- Holds 24 magnet pins that rise between the wells of a 96-well plate and draw magnetic particles to the walls.
- Wells: 7.6 mm outside, 9 mm pitch, 12 × 8. One pin stands centrally among each four wells.
- Pins: 3 mm diameter, 40 mm long, each glued in a plug 7.2 mm across and 9 mm long. Each plug carries two O-rings, 8 mm outside when fitted.
- Each pin must give way sideways and centre itself again.
- Plugs and pins stand on a flat 2 mm floor sheet, the datum. Under it a carrier has M3 threads at ±50 and ±18 mm from the centre.
- The assembly enters a rack opening of 120 × 80 mm, corner radius 8.5 mm, and turns over between uses.
- Wiped with ethanol. 150 a year.

One pin for four wells puts the pins on a 6 × 4 grid at 18 mm. Between diagonal wells there is only 1.1 mm each side of a pin, so the pins must float.

Each plug sits in a 7.7 mm bore, 9.1 mm deep. The bore squeezes the O-rings, which centre the plug, and leaves 0.25 mm around its body. Above it the hole narrows to 4.5 mm. The resulting shoulder keeps the 7.2 mm plug in when the carrier hangs upside down, while the pin still has 0.75 mm of room all round.

The plate is 12 mm thick, so 2.9 mm remains for that shoulder. Its 110 × 74 mm outline clears the rack opening by 5 and 3 mm a side.

It is milled from aluminium 6061-T6 and anodised; steel would attract the pins and divert their field. Four counterbores, 3.5 mm deep, sink the M3 heads below the face that approaches the wells.

The part in CadQuery (millimetres):

```python
"""Magnet plate."""

import cadquery as cq

WELL_PITCH = 9
SEAL_BORE = 7.7
CARRIER = (110, 74)
MAGNET_PLATE = 12
CLEAR = {3: 3.4, 4: 4.5, 5: 5.5, 6: 6.6}

# spacing in x and y, count in x and y
PINS = (2 * WELL_PITCH, 2 * WELL_PITCH, 6, 4)
MAGNET_SCREWS = (100, 36, 2, 2)

PLUG = [(3.6, 0), (3.6, 1.3), (3, 1.3), (3, 2.7), (3.6, 2.7), (3.6, 6.3), (3, 6.3), (3, 7.7), (3.6, 7.7), (3.6, 9)]


def carrier_layer(thickness):
    return (
        cq.Workplane("XY")
        .box(*CARRIER, thickness, centered=(True, True, False))
        .edges("|Z")
        .fillet(4)
    )


result = (
    carrier_layer(MAGNET_PLATE)
    .faces("<Z")
    .workplane(origin=(0, 0, 0))
    .rarray(*PINS)
    .cboreHole(4.5, SEAL_BORE, PLUG[-1][1] + 0.1)
    .faces(">Z")
    .workplane(origin=(0, 0, MAGNET_PLATE))
    .rarray(*MAGNET_SCREWS)
    .cboreHole(CLEAR[3], 6.2, 3.5)
)
```
